A three-core ribbon lead leaves a small servo through its metal wall. Something must protect it from the edges, hold it against light tugs and keep dust out.

- Opening: 3.4 mm wide and 2.1 mm high, through a wall 0.98 mm thick. It is open at the top until a flat-faced case piece closes it
- Lead: 1.8 x 0.6 mm, centred across the opening and 0.9 mm above its bottom
- Inside, the floor lies 0.4 mm below the opening
- The closing piece continues the outer 0.63 mm of the wall upward, so nothing may hook over the top edge
- Gear grease may reach it, and the case gets as warm as 75 °C
- 3,000 a year

Sealing and grip both call for something that can be squeezed, so this is a rubber moulding. NBR stands grease and this temperature.

The neck matches the opening's 3.4 mm width but is 2.55 mm high when free. Closing the case presses it down by 0.45 mm, or 18 per cent, along the outer 0.63 mm of its length, which seals the edges and clamps the lead. The lead's slot is 1.8 x 0.5 mm, 0.1 mm tight on the ribbon's thickness.

A 0.6 mm flange on each side of the wall stops the grommet from being pulled through. The flanges overlap the wall by 0.35 mm at both sides and below, which just clears the floor. At the top they end level with the neck, so nothing hooks over the edge that the closing piece meets. The outer flange has its outside edges rounded to 0.35 mm.

The model, in build123d:

```python
"""Grommet. Drawn free: the closing piece squeezes it by 18 % into the opening and onto the ribbon lead. The origin lies on the lead's centre line at the wall's inner face; z runs along the lead into the case, and y is up."""

from build123d import *

WIDTH = 8.5
BACK = WIDTH / 2
Z_LOW_SEAM = 5.6
BOARD_R = 3.5
BOARD_PLAY = 0.12
LEDGE = 0.35
BAY_R = BOARD_R + BOARD_PLAY
LEAD_D = 0.6
Z_LEAD = 4.4
NOTCH_W, NOTCH_H, GROMMET_SQUEEZE, LEAD_GRIP, FLANGE_T, FLANGE_RIM = 3.4, 2.1, 0.45, 0.1, 0.6, 0.35

top, height, wall = Z_LOW_SEAM - Z_LEAD + GROMMET_SQUEEZE, NOTCH_H + GROMMET_SQUEEZE, BACK - BAY_R + LEDGE
with BuildPart() as grommet:
    with Locations((0, top, 0)):
        Box(NOTCH_W, height, wall, align=(Align.CENTER, Align.MAX, Align.MAX))
    with Locations((0, top, 0), (0, top, -wall - FLANGE_T)):
        Box(NOTCH_W + 2 * FLANGE_RIM, height + FLANGE_RIM, FLANGE_T, align=(Align.CENTER, Align.MAX, Align.MIN))
    fillet(grommet.edges().group_by(Axis.Z)[0], FLANGE_RIM)
    with BuildSketch():
        SlotOverall(3 * LEAD_D, LEAD_D - LEAD_GRIP)
    extrude(amount=WIDTH, both=True, mode=Mode.SUBTRACT)

result = grommet.part
```
